A robot vacuum scans the room with a laser head that turns on top of it. This part is the fixed roof over that head. Heights count from the floor, radii from the head's axis.

- The head reaches radius 34.3 mm and height 97.5 mm. Its beam leaves at 91 mm, all round, and needs 6 mm of open height.
- Below is a flat collar at 88 mm, 2 mm thick, with a 74 mm hole. It has four 2.5 mm screw holes at radius 40.5 mm, 90 degrees apart, reached from below.
- Two cheeks flank each hole, 5.7 mm apart at the collar and 6 mm apart 2.5 mm higher. They can take side load.
- Nothing may stand above 110 mm.
- If the robot wedges itself under furniture, its wheels push with up to 46 N against this part.
- It is the most visible piece of the robot. 200,000 a year.

The beam needs a clear view, so the roof may touch the collar only at the four screw points. I make it a shallow cap with four posts, moulded in one piece in ABS. Everyone sees this face, so the cavity is polished for the rim and side wall, and spark-eroded to an even texture for most of the top.

The rim ends at 95 mm, which leaves a 7 mm slot over the collar. The top is 2 mm thick with its underside at 100 mm, 2.5 mm above the head, and ends at 102 mm.

Each post is 5.4 mm wide across the beam and 7 mm deep. It hides about 8 degrees and fits between the cheeks with 0.15 mm a side, so the cheeks take a knock's side load and the screws only hold the cap down. A push along one pair of cheeks may load only two posts, so each sees 23 N x 12 mm at its end. Over a section modulus of about 27 mm³ that is 10 MPa, well below what ABS bears. Pilots of 1.7 mm run up the posts for 2.2 mm thread-forming screws. The side wall leans in toward the top, so the cap leaves its tool without slides. A fine groove runs round the top.

In a polished top the posts would show. Round its pilot each is 2.1 to 2.9 mm thick where it meets the 2 mm top, and above about 60% of the wall, here 1.2 mm, ABS leaves a sink mark on the far side. Thinner posts would be too weak, so the top inside the groove has a spark-eroded texture, VDI 3400 Ref. 30, which hides such shallow marks. All four lie inside the groove, so the rim and side wall outside it stay polished.

The model, in build123d:

```python
"""Turret cap."""

import functools
import math
from build123d import *

THIN = 2
DRAFT = 0.5
SMALL = dict(d=2.2, pilot=1.7, clear=2.5, boss=4.6, deep=5.5)
COLLAR_TOP = 88
CAP_R, CAP_TOP_R, CAP_RIM, CAP_TOP = 50.5, 48, 95, 102
POST_R = 40.5
POST_SIZE = (7, 5.4)


def polar(r, angle, about=(0, 0)):
    return about[0] + r * math.cos(math.radians(angle)), about[1] + r * math.sin(math.radians(angle))


POSTS = [(*polar(POST_R, a), a) for a in range(0, 360, 90)]


def tiles(width, depth, *spots, corner=0):
    """A rectangle about each spot, (x, y) or (x, y, turn)."""
    with BuildSketch() as s:
        with Locations(*[Location(p[:2], p[2] if len(p) > 2 else 0) for p in spots or [(0, 0)]]):
            RectangleRounded(width, depth, corner) if corner else Rectangle(width, depth)
    return s.sketch


def discs(d, *spots):
    with BuildSketch() as s:
        with Locations(*[p[:2] for p in spots or [(0, 0)]]):
            Circle(d / 2)
    return s.sketch


def ring(outer_d, inner_d, *spots):
    return discs(outer_d, *spots) - discs(inner_d, *spots)


def outline(*points):
    """A polygon; a point with a third number has its corner rounded."""
    flat = [p[:2] for p in points]
    area = sum(a[0] * b[1] - a[1] * b[0] for a, b in zip(flat, flat[1:] + flat[:1]))
    with BuildSketch() as s:
        Polygon(*(flat if area > 0 else flat[::-1]), align=None)
        for p in points:
            if len(p) > 2:
                fillet(s.vertices().sort_by_distance((p[0], p[1], 0))[0], p[2])
    return s.sketch


ACROSS = {"x": (Plane.YZ, 1), "y": (Plane.XZ, -1), "z": (Plane.XY, 1)}


def prism(sketch, start, end, draft=0, along="z"):
    """The sketch, extruded from start to end; on the way its sides lean in by draft, or out if that is negative. Of a list of sketches, what they share."""
    if isinstance(sketch, list):
        return functools.reduce(lambda a, b: a & b, [prism(s, start, end, draft, along) for s in sketch])
    plane, sign = ACROSS[along]
    plane, way = plane.offset(sign * start), plane.z_dir * sign * (end - start)
    solids = [Solid.extrude(plane * face, way) for face in sketch.faces()]
    if draft:
        neutral = Plane(plane.origin, z_dir=way)
        solids = [s.draft([f for f in s.faces() if abs(f.normal_at().dot(plane.z_dir)) < 0.5], neutral, draft) for s in solids]
    return Part(solids)


def turned(profile, at=(0, 0), along="z"):
    """A profile of (radius, height), revolved about an upright axis or one along x."""
    solid = Solid.revolve((Plane.XZ * outline(*profile)).face(), 360, Axis.Z)
    return Part([solid.moved(ACROSS[along][0].location * Pos(*at))])


def pad(sketch, start, end, draft=0, along="z"):
    add(prism(sketch, start, end, draft, along))


def pocket(sketch, start, end, draft=0, along="z"):
    add(prism(sketch, start, end, draft, along), mode=Mode.SUBTRACT)


with BuildPart() as cap:
    add(turned([(0, CAP_TOP), (CAP_TOP_R, CAP_TOP, 0.8), (CAP_R - 0.03, CAP_RIM + 1.2), (CAP_R, CAP_RIM), (CAP_R - 2.2, CAP_RIM), (CAP_TOP_R - 1.4, CAP_TOP - THIN), (0, CAP_TOP - THIN)]))
    pocket(ring(2 * CAP_TOP_R - 4, 2 * CAP_TOP_R - 5.2), CAP_TOP - 0.3, CAP_TOP)  # groove: texture VDI 3400 Ref. 30 inside it, polish outside
    pad(tiles(*POST_SIZE, *POSTS, corner=2), COLLAR_TOP, CAP_TOP - THIN, -DRAFT)
    pocket(discs(SMALL["pilot"], *POSTS), COLLAR_TOP, CAP_TOP - THIN, DRAFT)

result = cap.part
```
